- Hangs a cable clamp under the roof of a robot's base, where it grips a harness of twelve lines.
- Position zero is the harness's axis at the roof's underside; y points to the back, z up.
- From above: two M5 screws at (±31, −29), which reach 11 mm below the roof.
- Clamp: DIN 3015-1, group 4. Two halves, each 59 wide, 30 high and 21 thick, meet on the axis, with their middle at z = −25. Two M6 screws, 40 apart, come from the back and reach 10 mm past the front half.
- It takes the pull and twist of a loosely hanging harness.
- Dry, hidden, reached from the back only.
- 400 a year.

Two screw pairs at right angles and a light load call for nothing more than a drilled block. I saw it from 6061-T6 flat of 16 × 40, 80 long, and drill and tap it.

The thickness follows from the neighbours. The clamp's front face lies at y = −21 and the M5 screws at −29, so a bar centred on the screws is 2 × 8 = 16 thick. At 40 high its lower edge is level with the clamp's, and the clamp bears on it over its full height.

The M5 threads are 14 deep for 11 of screw, so the screws pull the bar up before they bottom. The M6 threads run right through, which is simplest to tap. They stand 11 further in than the M5 holes, centre to centre, and leave over 5 of metal between the two.

The model, in OpenSCAD:

```openscad
// Clamp bar. Hangs under the roof on the two M5 screws from above, and carries the harness clamp.
//
// The origin is the middle of the bar's top face, which lies at (0, -29, 0) from the brief's position zero; the axes point the same way.

$fn = 96;

PITCH = 0.8;  // M5
CONDUIT_SEAT = [80, 76, 22];
CONDUIT_SEAT_SCREWS = [62, 58];
CLAMP_HALF = [59, 30, 21];
CLAMP_SCREWS = 40;
CLAMP_BAR = [CONDUIT_SEAT[0], CONDUIT_SEAT_SCREWS[1] - 2 * CLAMP_HALF[2], 40];
CLAMP_BAR_THREAD = 14;
CLAMP_DROP = CLAMP_BAR[2] - CLAMP_HALF[1] / 2;
eps = 0.01;

// A blind thread, drilled two pitches deeper.
module tapped(size, depth) {
    bored(size, depth);
    bored(size - PITCH, depth + 2 * PITCH);
}

module bored(diameter, depth) {
    translate([0, 0, -depth])
        cylinder(d = diameter, h = depth + eps);
}

difference() {
    translate([-CLAMP_BAR[0] / 2, -CLAMP_BAR[1] / 2, -CLAMP_BAR[2]])
        cube(CLAMP_BAR);

    for (side = [-1, 1]) {
        translate([side * CONDUIT_SEAT_SCREWS[0] / 2, 0, 0])
            tapped(5, CLAMP_BAR_THREAD);

        translate([side * CLAMP_SCREWS / 2, CLAMP_BAR[1] / 2, -CLAMP_DROP])
            rotate([-90, 0, 0])
                bored(6, CLAMP_BAR[1] + eps);
    }
}
```
